If a centrifuge rotor bursts, this part must keep the pieces in. The rotor weighs 2 kg and holds 8 kJ. Its body turns between z 167 and 214, with z measured from the bench and angles from the user's left toward the front.

The part stands on the base at z 22 and carries the bowl's flange (radius 162.5) at z 253. The bowl's wall is at radius 153 outside; a sponge 8.5 thick at z 150 to 160 must close the gap with 25 to 35% squeeze. Lugs, cut to suit the part, take screws on radius 176: at the base at 45, 135, 216 and 324°, under the deck at 62, 118, 235 and 305°. Two stays, 5 thick, lead the forces of the lid's hinges into the part; they are welded to its outside at 240.5 and 299.5°, from z 184 to 244.

Below z 100, air and a power board that reaches out to radius 199 must pass through. Cooling air leaves the bowl by holes at −18 to 10° and 62 to 90°. It must get out into a duct that spans 17 to 55° above z 220, with no straight path for splinters. Quantity: 3,000 a year.

The 8 kJ should be spent stretching steel, so I want a tough, weldable grade: S355, 4 mm thick. The closed band from z 100 to 253 holds about 610,000 mm³. At 355 MPa it takes up the energy with a mean stretch of 3.7%. Local tearing must still be tested.

The blank is laser-cut flat with all its openings, rolled, and welded at one seam. An inside radius of 159 mm leaves 6 mm to the bowl, which squeezes the sponge by 29%. The top edge lies under the bowl's flange.

Below the band only four legs remain, each 34 mm wide and centred on a base screw. The arches between them pass air and board.

Ten slots, each 2 degrees wide and 21 mm high, open into the duct between 19 and 52.5 degrees. They start at z 224, 10 mm above the rotor's body, and face unpierced bowl wall. Lugs are welded on in a jig and drilled afterwards, so weld distortion doesn't shift the screws.

CAD program (CadQuery, mm):

```python
"""Guard ring, drawn with its foot at z = 0, which is 22 above the bench. Its lugs and stays are welded in a jig that sets them from its cut edges; the lugs are drilled afterwards."""

from math import degrees
import cadquery as cq

SIDES = (-1, 1)
FOOT_H = 17
BASE_T = 5
FLOOR = FOOT_H + BASE_T
BOWL_RIM = 253
RING_SLOTS = [((19 + 3.5 * k, 21 + 3.5 * k), (224, 245)) for k in range(10)]  # angles, heights; behind unpierced wall, so that no straight way leads out
RING_R, RING_T, RING_LOW, LEG_W, RING_GAP = 159, 4, 100, 34, 0.4
LEG_ANGLES = (45, 135, 216, 324)

ring = (
    cq.Workplane("XZ")
    .moveTo(RING_R, 0)
    .rect(RING_T, BOWL_RIM - FLOOR, centered=False)
    .revolve(360 - RING_GAP, (0, 0, 0), (0, 1, 0))
)

leg = degrees(LEG_W / RING_R)
edges = [0, *[a + s * leg / 2 for a in LEG_ANGLES for s in SIDES], 360]
arches = [(span, (FLOOR, RING_LOW)) for span in zip(edges[::2], edges[1::2])]
for (start, end), (low, high) in arches + RING_SLOTS:
    opening = (
        cq.Workplane("XZ")
        .moveTo(RING_R - 1, low - FLOOR)
        .rect(RING_T + 2, high - low, centered=False)
        .revolve(end - start, (0, 0, 0), (0, 1, 0))
        .rotate((0, 0, 0), (0, 0, 1), start)
    )
    ring = ring.cut(opening)

result = ring
```
